- Fixed axle for two small plastic wheels, one on each side of a saw guard's nose.
- Datum: the middle of the guard, distances to both sides.
- Guard: glass-filled nylon, 13.5 mm to each face, with a reamed 8.0 mm bore. The axle must stay in it without turning.
- Wheels: hub 6 mm long, bore 8.3 mm, rim 11 mm wide from the guard outward; they turn freely on the axle.
- Each wheel is kept on by an M5 x 10 button-head screw and a 1 mm washer, 10 mm across, that must not clamp the hub.
- Worst load: 200 N on one wheel, square to the axle.
- Abrasive slurry, no lubrication.
- 3,000 a year.

A plain pin does both jobs if one diameter suits guard and wheels. At 8.05 mm it presses into the 8.0 mm bore and leaves the wheels 0.25 mm of play.

The length settles the end play. Each end stands 20.1 mm from the middle, so there are 6.6 mm between guard and washer for a 6 mm hub. The washer tightens against the axle's end and the wheel stays free.

Both ends are tapped M5, 11 mm deep, which takes the 9 mm of screw that pass the washer. At the rim's outer edge the 200 N act about 10 mm outside the guard and bend the threaded section with about 45 MPa, which is little for steel.

Stainless 303 is chosen for the slurry and because it turns and taps well. The bar is sawn, faced, tapped and centreless ground, which gives the press fit one even diameter. Chamfers of 0.4 mm start it in the bore.

The model, in CadQuery:

```python
"""Nose axle."""

import cadquery as cq

PITCH = {4: 0.7, 5: 0.8, 6: 1, 8: 1.25, 10: 1.5}
NOSE_HALF = 13.5
NOSE_HUB = 6
AXLE_D = 8.05


def tapped(body, face, size, depth):
    """Drills and taps a hole in the middle of an end face."""
    drill = round(size - PITCH[size] + 0.01, 1)
    return body.faces(face).workplane().cboreHole(drill, size, depth, depth + 2 * PITCH[size])


AXLE_HALF, AXLE_THREAD = NOSE_HALF + NOSE_HUB + 0.6, 11

axle = (
    cq.Workplane("XY")
    .circle(AXLE_D / 2)
    .extrude(AXLE_HALF, both=True)
    .faces("<Z or >Z")
    .edges()
    .chamfer(0.4)
)
for end in ("<Z", ">Z"):
    axle = tapped(axle, end, 5, AXLE_THREAD)

result = axle
```
